Three identical hinge pins join the lever, link, plunger and mount of a hand pump, so we need 1,800 a year. Each pin passes through a fork 18 mm wide, with two ears of 4.7 mm, and through an 8 mm eye in the middle. All the holes are reamed to 6 mm.

The load is up to 3.5 kN across the pin, once every stroke, while the eye rocks through as much as 57°. The pin is greased but gets workshop dust. It must go in from one side by hand, stay in place, and come out again for service. It is secured by a DIN 6799 clip for a 5 mm groove, 0.7 mm thick.

Shear is mild here: 3.5 kN over two sections of 28 mm² is 63 MPa. Bending decides. With half the load on each ear, the middle of the pin carries about 8.2 N·m, or 390 MPa. Together with the rocking eye, that calls for 42CrMo4, hardened, and ground on the shank.

The shank is 5.96 mm, so it slides into the reamed holes by hand with 0.04 mm of play.

An 11 mm head, 2 mm thick, stops it on one side. The clip's groove starts 18.4 mm from the head, which leaves the fork 0.4 mm of freedom, and is 0.75 mm wide for the 0.7 mm clip. Past the groove 1.65 mm of shank remains to back the clip, with a chamfer that helps the pin find its holes.

It is turned from bar and parted off behind the head.

The part in CadQuery (millimetres):

```python
"""Lever pin."""

import cadquery as cq

PIN_D = 6
PIN_PLAY = 0.04
PIN_HEAD_D = 11
PIN_HEAD_H = 2
EARS_W = 18
PIN_GROOVE = (5, EARS_W + 0.4, 0.75)

root, start, width = PIN_GROOVE

pin = (
    cq.Workplane("XY", origin=(0, 0, -PIN_HEAD_H))
    .circle(PIN_HEAD_D / 2)
    .extrude(PIN_HEAD_H)
    .faces("<Z")
    .edges()
    .chamfer(0.8)
    .faces(">Z")
    .workplane()
    .circle((PIN_D - PIN_PLAY) / 2)
    .extrude(start + 2.4)
    .faces(">Z")
    .edges()
    .chamfer(0.4)
)

groove = (
    cq.Workplane("XY", origin=(0, 0, start))
    .circle(PIN_HEAD_D / 2)
    .circle(root / 2)
    .extrude(width)
)

result = pin.cut(groove)
```
